A loose half-ring cover lies in the bottom of a spin coater's bowl and must not creep round when it is rinsed. Design the small piece that holds it by reaching into the drain.

The cover is polypropylene, 4 mm thick, and will be drilled to suit, 9 mm outward from the drain's axis. The drain is a 25 mm hole. Its rim is curved: below the cover's underside it lies 7 mm down beside your piece and 10 mm down at its lowest. A pipe of 26 mm bore carries on below. The cover may turn by 2° at most; its radius at your piece is 127 mm.

Resist, solvent and exhaust air all leave by this drain, so block as little of it as you can. The only load is a push of a few newtons from a hand. Cover and piece come out together every day. We need 30 a year.

A plain round peg is enough for a few newtons. I saw it from 6 mm polypropylene rod, which stands the solvents and can be welded into the cover.

The length is 18 mm: 4 mm fills the cover's thickness, flush with its top, and 14 mm hangs below. That reaches 4 mm past the lowest part of the drain's rim and 7 mm past the rim beside it.

At 9 mm off the drain's axis, a 6 mm peg has 0.5 mm to the outer wall of the 25 mm hole and can move 3 mm to either side. At a radius of 127 mm that is 1.4°, inside the 2° allowed. The peg covers 28 mm² of the drain's 491 mm², about 6%.

CAD program (CadQuery, mm):

```python
"""Drain peg. Hangs from the cover into the drain, and keeps the cover from turning. z = 0 is flush with the cover's top, and z points down."""

import cadquery as cq

DRAIN_PEG_D = 6
DRAIN_PEG_L = 18

result = cq.Workplane("XY").circle(DRAIN_PEG_D / 2).extrude(DRAIN_PEG_L)
```
